This is the left half of a toy's lifting gearbox. It closes the case at y 12.15 and holds the other ends of its shafts. Coordinates are x from the rear axle, y left of the middle, z from the floor.

- Case bosses with 1.8 holes: (x, z) 48.5, 27.7; 24, 27.7; 13, 53.8. The holes are 7 deep, for 2.2 x 6.5 tapping screws with 4.2 heads.
- Output journal: 8.4, turning, at 41.5, 37. The leg's hub starts at y 21.45 and passes on up to 0.45 N m.
- Fixed 2 mm pins, ending at y 21.15: 33.1, 51.5 and 14.3, 44.2. The gears on them end at y 19.5 and 18.3, the output's shoulder at y 19.5.
- Clutch shaft: at 24.3, 44.2. Its 5.4 collar ends at y 24.1, its 2 mm tip at y 25.9. A 4.6 wide spring turns with it.
- Motor: 15.1 wide, centred on y 12.15, z 36.3; bosses 6.15 and 10.
- Toy's wall: y 27.6.
- Seat: the battery bay's roof, z 24.1. Chassis ribs stand on it from y 21.35 to 22.65, up to z 28, with a gap from x 14.95 to 19.05 for a key on the lid. Ribs in the upper shell keep the gearbox down.
- A power switch below, top at z 15.4, x −7.8 to −1.2, y 10.7 to 23.3, must not lift. Its terminals rise to z 18.4 at x −5.1 to −3.9, and must stay clear.

Yearly need: 200,000.

Most of the lid can be shallow, because the leg's hub starts at y 21.45. I put its outer face at y 21.3, which leaves a 1.5 wall beside the motor. Only the clutch is longer, so a dome covers its spring and collar and ends in a bearing for the shaft's tip. It reaches y 27.1, just inside the toy's wall. The collar clears the bearing by 0.15.

It is an ABS injection moulding that opens along y. The output turns in a plain 8.6 bore, blind sockets shut in the two fixed pins, and half-round seats close over the motor's bosses.

The three screws sit in deep wells, their heads only 1.5 from the joint, so short screws reach the case. A foot runs down from the lower edge to 0.05 above the power switch. It holds the switch in place without another screw.

CAD program (CadQuery, mm):

```python
"""Gearbox lid."""

import math
import cadquery as cq

WALL = 1.5
PLAY = 0.2                     # on the diameter of a moulded plain bearing
PIN = 2.0
LEAD_IN = 0.3
SCREW_HEAD = 4.2
CLEAR = 2.5
HIP = (41.5, 37)
FINE, COARSE = 0.5, 0.8                    # modules
SHIFT = 0.3
PINION, WORM_WHEEL, CLUTCH_WHEEL, LIFT_WHEEL, SECTOR = 10, 22, 30, 36, 32
WORM_PITCH_D = 5
LIFT_WAY, CLUTCH_WAY = 120, 220            # direction to each gear pin from the one before it
GEARBOX_Y = (3.0, 21.3)
GEARBOX_MIDDLE = sum(GEARBOX_Y) / 2
GEAR_FACE, COMPOUND = 2.5, 7.4
DOG_Y = 15.6
SECTOR_JOURNAL, SECTOR_HUB = 8.4, 5.3
# the gear end and the motor end, which overlap; corners are (x, z) or (x, z, radius)
GEARBOX = [(2.5, 24.2), (55, 24.2, 2), (57.2, 33, 6), (57.2, 45, 6), (42, 63, 6), (27.5, 63, 5), (21, 57.3, 3), (9.5, 57.3, 3),
           (2.5, 38.5)]
GEARBOX_TAIL = [(-18.9, 24.2, 2), (12, 24.2), (12, 47.9), (-18.9, 47.9, 2)]
GEARBOX_SCREWS = [(48.5, 27.7), (24, 27.7), (13, 53.8)]
GEARBOX_KEY = (17, 4, 28)                  # x, width and top of the keys that drop between the chassis's ribs
CLUTCH_HUB = (5.6, 3.6)
CLUTCH_SPRING = dict(wire=0.5, outer=4.6, active_coils=3, free_length=6.3, fitted_length=4)
CLUTCH_COLLAR, CLUTCH_SHAFT_Y = (5.4, 0.9), (6.2, 25.9)
COLLAR_Y = DOG_Y + CLUTCH_HUB[1] + CLUTCH_SPRING["fitted_length"]
MOTOR_BOSS = (6.15, 10)
MOTOR_PLAY = 0.12
FLOOR = 7.5
SWITCH = (-4.5, 17)
SWITCH_CASE = (6.7, 12.7, 6.4)


def polar(centre, radius, angle):
    return centre[0] + radius * math.cos(math.radians(angle)), centre[1] + radius * math.sin(math.radians(angle))


def rect(u0, u1, v0, v1):
    return [(u0, v0), (u1, v0), (u1, v1), (u0, v1)]


def inset(corners, by):
    """The counterclockwise outline with every side moved inward."""
    points = [cq.Vector(p[0], p[1]) for p in corners]
    out = []
    for k, p in enumerate(points):
        a = (p - points[k - 1]).normalized()
        b = (points[(k + 1) % len(points)] - p).normalized()
        q = p + cq.Vector(-a.y - b.y, a.x + b.x) * (by / (1 + a.dot(b)))
        r = corners[k][2] - math.copysign(by, a.x * b.y - a.y * b.x) if len(corners[k]) > 2 else 0
        out.append((q.x, q.y, r))
    return out


def outline(corners, y):
    """A closed wire from corners (x, z) or (x, z, radius)."""
    points = [cq.Vector(p[0], p[1]) for p in corners]
    path = cq.Workplane("XZ", origin=(0, y, 0))
    for k, p in enumerate(points):
        r = corners[k][2] if len(corners[k]) > 2 else 0
        a = (points[k - 1] - p).normalized()
        b = (points[(k + 1) % len(points)] - p).normalized()
        half = a.getAngle(b) / 2
        start = p + a * (r / math.tan(half))
        path = path.lineTo(start.x, start.y) if k else path.moveTo(start.x, start.y)
        if r:
            middle = p + (a + b).normalized() * (r / math.sin(half) - r)
            end = p + b * (r / math.tan(half))
            path = path.threePointArc((middle.x, middle.y), (end.x, end.y))
    return path.close()


def pad(corners, start, end, draft):
    """An outline extruded along y from start to end; it narrows toward the end by the draft."""
    return outline(corners, start).extrude(start - end, taper=draft)


def post(at, start, end, d, draft=0.6):
    """A round boss, pin or hole of diameter d at its start, which narrows toward its end."""
    origin, way = cq.Vector(at[0], start, at[1]), cq.Vector(0, math.copysign(1, end - start), 0)
    length = abs(end - start)
    if not draft:
        return cq.Solid.makeCylinder(d / 2, length, origin, way)
    return cq.Solid.makeCone(d / 2, d / 2 - length * math.tan(math.radians(draft)), length, origin, way)


def gear_pins():
    """The pins of the lift gear, the clutch and the worm wheel, and the worm's middle."""
    lift = polar(HIP, COARSE * (PINION + SECTOR) / 2, LIFT_WAY)
    clutch = polar(lift, FINE * (PINION + LIFT_WHEEL) / 2, CLUTCH_WAY)
    wheel = polar(clutch, FINE * (PINION + CLUTCH_WHEEL) / 2, 180)
    return lift, clutch, wheel, polar(wheel, FINE * (WORM_WHEEL / 2 - SHIFT) + WORM_PITCH_D / 2, -90)


LIFT_PIN, CLUTCH_PIN, WORM_WHEEL_PIN, WORM_AT = gear_pins()
LIFT_MOTOR_X = WORM_AT[0] - 6.6            # its front face


def motor_seat(x0, x1, d):
    return cq.Workplane("YZ", origin=(x0, GEARBOX_MIDDLE, WORM_AT[1])).circle((d + MOTOR_PLAY) / 2).extrude(x1 - x0)


def housing(by, end):
    """The gearbox's outline, moved inward, from the seam to end."""
    return pad(inset(GEARBOX, by), GEARBOX_MIDDLE, end, 0.6).union(pad(inset(GEARBOX_TAIL, by), GEARBOX_MIDDLE, end, 0.6))


def make_gearbox_lid():
    outside = GEARBOX_Y[1]
    floor = outside - WALL
    lid = housing(0, outside).cut(housing(WALL - 0.1, floor))
    lid = lid.union(pad(rect(LIFT_MOTOR_X + 0.1, LIFT_MOTOR_X + 1.4, 25, WORM_AT[1] + 4.3), floor + 1, GEARBOX_MIDDLE, 0.5))

    thrust = GEARBOX_MIDDLE - GEAR_FACE / 2 + COMPOUND + 0.15
    lid = lid.union(post(WORM_WHEEL_PIN, floor + 1, thrust, 3.8))
    for at, d in ((LIFT_PIN, 5), (HIP, 2 * SECTOR_HUB)):
        lid = lid.union(post(at, floor + 1, floor - 0.15, d, 0))
    lid = lid.cut(motor_seat(LIFT_MOTOR_X - 1, LIFT_MOTOR_X + 3, MOTOR_BOSS[0])).cut(motor_seat(-21, -15, MOTOR_BOSS[1]))

    # blind sockets shut the two pins in
    for at in (LIFT_PIN, WORM_WHEEL_PIN):
        lid = lid.union(post(at, floor + 1, outside + 1, 4.6, 10))
        lid = lid.cut(post(at, outside, floor - 12, PIN + 0.04, 0))

    x, key, top = GEARBOX_KEY
    lid = lid.union(pad([(x - key / 2 + 0.6, 24.6), (x + key / 2 - 0.6, 24.6), (x + key / 2, 25.4), (x + key / 2, top),
                         (x - key / 2, top), (x - key / 2, 25.4)], outside - 0.5, outside + 1.3, 0))
    lid = lid.cut(post(HIP, 0, 25, SECTOR_JOURNAL + PLAY, 0))

    for at in GEARBOX_SCREWS:
        lid = lid.union(post(at, GEARBOX_MIDDLE, floor + 1, 6.6, -0.6))
        lid = lid.cut(post(at, GEARBOX_MIDDLE + WALL, 25, SCREW_HEAD + 0.3, -0.6))
        lid = lid.cut(post(at, 0, 25, CLEAR, 0))

    # dome over the clutch's spring, and the foot that holds the power switch down
    seat = COLLAR_Y + CLUTCH_COLLAR[1] + 0.15
    lid = lid.union(post(CLUTCH_PIN, outside - 0.5, seat + 1.3, 9.4, 2))
    lid = lid.union(post(CLUTCH_PIN, seat + 1, CLUTCH_SHAFT_Y[1] + 1.2, 4.8, 5))
    lid = lid.cut(post(CLUTCH_PIN, floor - 0.5, seat, 6.8, 2))
    r, end = (PIN + 0.12) / 2, CLUTCH_SHAFT_Y[1] + 0.25
    shaft_hole = (
        cq.Workplane("XY", origin=(CLUTCH_PIN[0], 0, CLUTCH_PIN[1]))
        .polyline([(0, seat), (r + LEAD_IN, seat), (r, seat + LEAD_IN), (r, end), (0, end)])
        .close()
        .revolve(360, (0, 0, 0), (0, 1, 0))
    )
    lid = lid.cut(shaft_hole)
    x = SWITCH[0] - SWITCH_CASE[0] / 2
    return lid.union(pad(rect(x + 0.5, x + 2.1, FLOOR + WALL + SWITCH_CASE[2] + 0.05, 25.2), GEARBOX_MIDDLE, outside - 0.3, 0.55))


result = make_gearbox_lid()
```
